The outer side of a toy robot's right thigh wears a contrasting cap at the hip, 200,000 a year. Measured outward from the leg's middle plane, backward from its centre and up from the floor, the thigh's surface is 20 mm out at height 133, 17.3 at 145, 12.8 at 155 and 7.5 at 161, where it ends, and narrows there from about 45 mm to 20 mm front to back; it has two 2.1 mm holes through its 1.8 mm wall at height 149, 5 mm ahead and 6 mm behind. The leg swings 10° each way, and the hanging forearm passes about 21.5 mm out, so the cap must stay inside that; it is handled by children but carries nothing.

Room decides the thickness. The thigh is about 17 mm out at the cap's widest part and the forearm passes at 21.5 mm, so the cap is a 1.3 mm skin that follows the thigh.

A band round it, from height 143.6 at front and back, and from about 146.5 on the outer side where the cap's lower edge rises, up to 157, stands 0.7 mm higher. It stays more than 2 mm inside the forearm's path. A fine groove at 151.5 divides the band, and lobes run down from it at front and back.

I mould it in ABS, the material that cements easily to a shell of its own kind. The back is shaped to the thigh with 0.04 mm for cement.

Two 2 mm pegs go through the wall and locate it. They point straight inwards, in line with the mould's draw, so the half of the tool that forms the back also forms the pegs, without slides.

The part in CadQuery (millimetres):

```python
"""Right outer hip trim."""

import math
import cadquery as cq

SLOPE = math.tan(math.radians(1))  # draft
TRIM = 1.3
CEMENT = 0.04
TRIM_PEG = 2
THIGH = ((107.5, -22.6, 24.6, 18.8, 22, 2.5, 2.4), (120, -22.3, 24.3, 18.4, 21.3, 2.5, 2.4), (133, -21.6, 23, 17.8, 20, 2.5, 2.4),
         (145, -19.5, 20.5, 16.8, 17.3, 2.5, 2.4), (155, -15, 16.5, 15, 12.8, 2.4, 2.3), (161, -9, 11.5, 12, 7.5, 2.2, 2.2))
HIP_TRIM = ((-1, 121), (2, 128.5), (9, 132), (11.5, 143), (19, 146.5), (30, 156), (30, 170), (-1, 170))
HIP_BAND_Z, HIP_BAND_RISE, HIP_GROOVE_Z = (143.6, 157), 0.7, 151.5  # the band's top edge and its groove run level; its lower edge does at front and back, and rises with the outline on the outer side
HIP_PEGS, PEG_TIP = ((-5, 149), (6, 149)), 11.8


def evened(rows, count):
    """Rows at even steps, on a smooth curve through the given ones."""
    steps = [math.hypot(b[0] - a[0], max(abs(v - u) for u, v in zip(a[1:5], b[1:5]))) for a, b in zip(rows, rows[1:])]
    rates = [[(v - u) / h for u, v in zip(a, b)] for a, b, h in zip(rows, rows[1:], steps)]
    slopes = [rates[0], *([2 * p * q / (p + q) if p * q > 0 else 0 for p, q in zip(a, b)] for a, b in zip(rates, rates[1:])), rates[-1]]
    out = []
    for i in range(count):
        s, k = i * sum(steps) / (count - 1), 0
        while k < len(steps) - 1 and s > steps[k]:
            s, k = s - steps[k], k + 1
        t, h = s / steps[k], steps[k]
        out.append([(1 + 2 * t) * (1 - t) ** 2 * a + t * (1 - t) ** 2 * h * p + t * t * (3 - 2 * t) * b + t * t * (t - 1) * h * q
                    for a, b, p, q in zip(rows[k], rows[k + 1], slopes[k], slopes[k + 1])])
    return out


def arch(row, side, draft):
    """Thirteen points of half a section, each with its outward normal. It leans in from the parting plane by the draft."""
    _, a0, a1, low, high, n0, n1 = row
    middle, half = (a0 + a1) / 2, (a1 - a0) / 2
    rise, n = (high, n1) if side > 0 else (low, n0)
    lean, fine = min(draft * rise, 0.5 * half), []
    for k in range(201):
        t = k * math.pi / 200
        r = math.sin(t) ** (2 / n) if 0 < k < 200 else 0
        fine.append(complex(middle + (half - lean * r) * math.copysign(abs(math.cos(t)) ** (2 / n), math.cos(t)), rise * r))
    run = [0]
    for a, b in zip(fine, fine[1:]):
        run.append(run[-1] + abs(b - a))
    points = [fine[0]]
    for k in range(1, 12):
        s = run[-1] * k / 12
        i = sum(r <= s for r in run) - 1
        points.append(fine[i] + (fine[i + 1] - fine[i]) * (s - run[i]) / (run[i + 1] - run[i]))
    points.append(fine[-1])
    normals = [1, *(-1j * (b - a) / abs(b - a) for a, b in zip(points, points[2:])), -1]
    return points, normals, lean / rise


def skin(wall, half=False, count=13):
    """A smooth solid through the rows of the thigh, or its half on the outer side of the parting plane; its flat ends have draft.
    wall: the solid that lies so much further in (out, if negative)."""
    rows = evened(THIGH, count)
    near = [(max(i - 1, 0), min(i + 1, count - 1)) for i in range(count)]
    steep = [min(math.hypot(1, max(abs(rows[b][k] - rows[a][k]) for k in (1, 2)) / (rows[b][0] - rows[a][0])), 3) for a, b in near]
    sections = [[] for _ in rows]
    for s in (1, -1):
        arches = [arch(row, s, 1.5 * SLOPE * k) for row, k in zip(rows, steep)]
        for i, ((points, normals, lean), (a, b)) in enumerate(zip(arches, near)):
            along = 1 - 2 * i / (count - 1)
            shift, tilt = wall * along, SLOPE * along
            rates = [((q - p) / n).real / (rows[b][0] - rows[a][0]) for p, q, n in zip(arches[a][0], arches[b][0], normals)]
            points = [p - n * (wall * math.hypot(1, m) - m * shift) for p, n, m in zip(points, normals, rates)]
            step = sum(abs(q - p) for p, q in zip(points, points[1:])) / 12
            ways = [cq.Vector(way * s, -lean, way * tilt).normalized() * step for way in (1, -1)]
            places = [cq.Vector(s * p.imag, p.real, rows[i][0] + shift + tilt * p.imag) for p in points]
            sections[i].append(cq.Edge.makeSpline(places, tangents=ways, parameters=[float(k) for k in range(13)], scale=False))

    loft = cq.Solid.makeLoft([cq.Wire.assembleEdges(edges) for edges in sections])
    faces = []
    for flank in loft.Faces():
        if flank.geomType() == "PLANE" or (half and flank.Center().x < 0):
            continue
        *seams, one, other = sorted(flank.Edges(), key=lambda edge: abs(edge.positionAt(0.5).x))
        chords = [cq.Edge.makeLine(edge.endPoint(), edge.startPoint()) for edge in (one, other)]
        outlines = [[one, chords[0]], [other, chords[1]]]
        if half:
            outlines.append([seams[0], chords[0], seams[1], chords[1]])
        faces += [flank, *(cq.Face.makeFromWires(cq.Wire.assembleEdges(edges)) for edges in outlines)]
    return cq.Workplane(obj=cq.Solid.makeSolid(cq.Shell.makeShell(faces)).fix())


def hip_trim_blank():
    """A lobe at the front and one at the back, under a raised, grooved band."""
    outline = (
        cq.Workplane("XZ")
        .polyline(HIP_TRIM).close()
        .extrude(40, both=True)
        .edges(cq.selectors.NearestToPointSelector((9, 0, 132)) + cq.selectors.NearestToPointSelector((19, 0, 146.5)))
        .fillet(10)
    )
    blank = skin(-TRIM, half=True)
    raised = skin(-TRIM - HIP_BAND_RISE, half=True)
    for low, high in ((HIP_BAND_Z[0], HIP_GROOVE_Z - 0.1), (HIP_GROOVE_Z + 0.1, HIP_BAND_Z[1])):
        strip = cq.Workplane("YZ", origin=(-1, 0, (low + high) / 2)).rect(80, high - low).extrude(31, taper=1)
        blank = blank.union(raised.intersect(strip))
    return blank.intersect(outline)


def hip_trim_seat():
    # the pegs run from their tips out through the shell
    pegs = cq.Workplane("YZ", origin=(PEG_TIP, 0, 0)).pushPoints(HIP_PEGS).circle(TRIM_PEG / 2).extrude(9)
    return skin(-CEMENT).cut(pegs)


left_outer_hip_trim = hip_trim_blank().cut(hip_trim_seat())

result = left_outer_hip_trim.mirror("YZ")
```
